The rear shield closes a servo motor's housing and carries the locating bearing, the holding brake and the encoder. Z counts rearward from the motor's mounting face.

- Housing: end face at Z 322, bore 122 H7 and 9 deep, eight M6 threads on a 142 circle, 15° off the diagonals. Its corners are cut away beyond 46 from both centre planes, for the mounting screws; keep these free.
- Brake body: 100 across, rear face at Z 318, four M5 threads on a 76 circle on the diagonals. It holds 22 N m.
- Bearing: 52 x 15, from Z 321, clamped by a keeper on three M4 screws, 66 circle, at 90, 210 and 330°. Only the outer ring, outside 44, may be touched.
- Encoder arm: two M3 screws, 78 circle, at 0 and 180°.
- Cover: seat at Z 334, bore 90, four M4 screws on a 96 circle on the diagonals, with bonded seals under their heads, foot 114 across.

The bearing's seat must run true to the spigot that centres the shield in the housing's bore, with its axis within a diameter of 0.035. IP65, 3,000 a year.

Four parts have to sit true to one axis, so this is a thick, mostly turned piece. I cast it in A356 in a gravity die. The hub is cast solid, carries the riser, and is bored out afterwards.

The spigot is 121.99 across and 8 long, with an O-ring groove. Inside it the brake body sits in a seat 4 deep. A 3 mm web with a 46 bore parts brake and bearing, and bears on the outer ring only. The rear deck lies at Z 335.85, so the bearing stands 0.15 proud and the keeper really clamps it.

The brake's 22 N m put 22 / (4 x 0.038) = 145 N on each of its screws, which pass through from the deck. The cover's O-ring groove starts at 104 across, outside the cover screws, so their threads lie within the seal, and the bonded seals under their heads keep water from running in along them. The plate is 6 thick and follows the housing's cut-away corners. The rim is painted.

The model, in CadQuery:

```python
"""Rear shield."""

from math import cos, radians, sin, tan
import cadquery as cq

FRAME = 140
HOUSING_REAR = 322
STOCK = 1.5
PITCH = {3: 0.5, 4: 0.7, 5: 0.8, 6: 1, 8: 1.25, 20: 1.5, 25: 1.5}
CLEAR = {3: 3.4, 4: 4.5, 5: 5.5, 6: 6.6}
TAP_DRILL = {3: 2.5, 4: 3.3, 5: 4.2, 6: 5, 8: 6.8}
POINT = 140  # angle of the drills' points
LEAD_IN = 0.5
RIM_DRAFT = 1
TIE_CIRCLE, TIE_ANGLES = 142, [q + a for q in (0, 90, 180, 270) for a in (30, 60)]
SPIGOT_D = 122
SPIGOT_LONG = 8
SPIGOT_PLAY = 0.01
GROOVE_D = 118
GROOVE_FROM = 2
GROOVE_WIDE = 3.3
REAR_BEARING, REAR_BEARING_AT = (25, 52, 15, 33.6), 321
KEEPER_AT, KEEPER_NIP = REAR_BEARING_AT + REAR_BEARING[2], 0.15  # the outer ring stands proud, so that the keeper clamps it
KEEPER_CIRCLE = 66
KEEPER_ANGLES = (90, 210, 330)
KEEPER_THREAD = 10.5
REAR_SHOULDER_D = 46  # shield and keeper bear on the outer ring only
BAND, FLUTE_PITCH, FLUTES = 56, 6, 3
HOLLOW_AT, HOLLOW_R = BAND / 2 + FLUTES * FLUTE_PITCH, 9
BRAKE_D = 100
BRAKE_REAR = 318
BRAKE_CIRCLE = 76
BRAKE_ANGLES = (45, 135, 225, 315)
SHIELD_THICK, STEP_D, COVER_AT, SPOT_FACE_D = 6, 137, 334, 12
SHIELD_BACK = HOUSING_REAR + SHIELD_THICK
COVER_PILOT_D, DECK_AT = 90, KEEPER_AT - KEEPER_NIP
FACE_GROOVE_D = 104
FACE_GROOVE_WIDE = 2.8
FACE_GROOVE_DEEP = 1.55
ARM_CIRCLE = 78
ARM_THREAD = 7
COVER_THREAD = 7.5
COVER_CIRCLE = 96
COVER_ANGLES = (45, 135, 225, 315)


def polar(radius, angle):
    return radius * cos(radians(angle)), radius * sin(radians(angle))


def on_circle(diameter, angles):
    return [polar(diameter / 2, a) for a in angles]


def slope(angle):
    return tan(radians(angle))


def turned(points):
    """Half a section through (radius, z), revolved about Z."""
    return cq.Workplane("XZ").polyline(points).close().revolve(360, (0, 0, 0), (0, 1, 0))


def level(z):
    return cq.Workplane("XY", origin=(0, 0, z))


def drill_depth(size, thread):
    """Full-diameter depth of the core hole under a blind thread."""
    return thread + 2.5 * PITCH[size]


def tapped(size, thread):
    """A blind tapped hole along -Z, with its mouth chamfered."""
    r, mouth = size / 2, PITCH[size] / 2
    core, depth = TAP_DRILL[size] / 2, drill_depth(size, thread)
    return turned([(0, 0), (r + mouth, 0), (r, -mouth), (r, -thread), (core, -thread), (core, -depth),
                   (0, -depth - core / slope(POINT / 2))]).val()


def spigot_profile(face, way):
    """A shield's spigot with its O-ring groove, from the face that seats on the housing to its end."""
    r, groove = (SPIGOT_D - SPIGOT_PLAY) / 2, GROOVE_D / 2
    steps = [(r, 0), (r, GROOVE_FROM), (groove, GROOVE_FROM), (groove, GROOVE_FROM + GROOVE_WIDE), (r, GROOVE_FROM + GROOVE_WIDE),
             (r, SPIGOT_LONG - LEAD_IN), (r - LEAD_IN, SPIGOT_LONG)]
    return [(radius, face + way * z) for radius, z in steps]


def housing_outline():
    """The square with hollowed corners."""
    inner = HOLLOW_AT + 1
    return (
        cq.Sketch()
        .rect(FRAME, 2 * HOLLOW_AT)
        .rect(2 * HOLLOW_AT, FRAME)
        .clean()
        .vertices(cq.selectors.BoxSelector((-inner, -inner, -1), (inner, inner, 1)))
        .fillet(HOLLOW_R)
        .reset()
        .vertices(">X or <X or >Y or <Y")
        .fillet(0.7)
        .reset()
    )


# the flank of the step is turned as far as the rim's stock reaches, and keeps the casting's draft from there to the chamfer
STOCK_TOP = SHIELD_BACK + STOCK
STEP_DRAFT = 0.3 / (COVER_AT + STOCK - SHIELD_BACK)
STEP_EDGE = STEP_DRAFT * (COVER_AT - 1 - SHIELD_BACK) / (1 - STEP_DRAFT)

SHIELD_BACK_CUT = [(COVER_PILOT_D / 2 - 0.05 - LEAD_IN, DECK_AT), (COVER_PILOT_D / 2 - 0.05, DECK_AT - LEAD_IN), (COVER_PILOT_D / 2 - 0.05, COVER_AT),
                   (STEP_D / 2 - 1, COVER_AT), (STEP_D / 2 - STEP_EDGE, COVER_AT - 1 + STEP_EDGE),
                   (STEP_D / 2 - STEP_DRAFT * STOCK, STOCK_TOP), (STEP_D / 2, STOCK_TOP), (STEP_D / 2, SHIELD_BACK)]
BRAKE_SEAT = [(BRAKE_D / 2 + LEAD_IN, HOUSING_REAR - SPIGOT_LONG), (BRAKE_D / 2, HOUSING_REAR - SPIGOT_LONG + LEAD_IN), (BRAKE_D / 2, BRAKE_REAR), (REAR_SHOULDER_D / 2, BRAKE_REAR)]
REAR_BEARING_BORE = [(REAR_BEARING[1] / 2 + LEAD_IN, DECK_AT), (REAR_BEARING[1] / 2, DECK_AT - LEAD_IN), (REAR_BEARING[1] / 2, REAR_BEARING_AT), (REAR_SHOULDER_D / 2, REAR_BEARING_AT)]
KEEPER_SCREWS = on_circle(KEEPER_CIRCLE, KEEPER_ANGLES)
ARM_SCREWS = on_circle(ARM_CIRCLE, (0, 180))

# the drafted rim, faced front and back and open in the middle for the hub
rim = (
    level(HOUSING_REAR)
    .placeSketch(housing_outline())
    .extrude(SHIELD_THICK + STOCK, taper=RIM_DRAFT)
    .intersect(level(HOUSING_REAR).circle(FRAME).circle(COVER_PILOT_D / 2).extrude(SHIELD_THICK))
)
hub = turned([*spigot_profile(HOUSING_REAR, -1), *BRAKE_SEAT, *REAR_BEARING_BORE[::-1], *SHIELD_BACK_CUT])
face_groove = (
    level(COVER_AT)
    .circle(FACE_GROOVE_D / 2 + FACE_GROOVE_WIDE)
    .circle(FACE_GROOVE_D / 2)
    .extrude(-FACE_GROOVE_DEEP)
)
cover_hole = tapped(4, COVER_THREAD)
arm_hole = tapped(3, ARM_THREAD)
keeper_hole = tapped(4, KEEPER_THREAD)

shield = (
    rim.union(hub)
    .cut(face_groove)
    .copyWorkplane(level(COVER_AT))
    .pushPoints(on_circle(TIE_CIRCLE, TIE_ANGLES))
    .cboreHole(CLEAR[6], SPOT_FACE_D, COVER_AT - SHIELD_BACK)
    .copyWorkplane(level(COVER_AT))
    .pushPoints(on_circle(COVER_CIRCLE, COVER_ANGLES))
    .cutEach(lambda loc: cover_hole.moved(loc))
    .copyWorkplane(level(DECK_AT))
    .pushPoints(on_circle(BRAKE_CIRCLE, BRAKE_ANGLES))
    .hole(CLEAR[5])
    .copyWorkplane(level(DECK_AT))
    .pushPoints(ARM_SCREWS)
    .cutEach(lambda loc: arm_hole.moved(loc))
    .copyWorkplane(level(DECK_AT))
    .pushPoints(KEEPER_SCREWS)
    .cutEach(lambda loc: keeper_hole.moved(loc))
)

result = shield
```
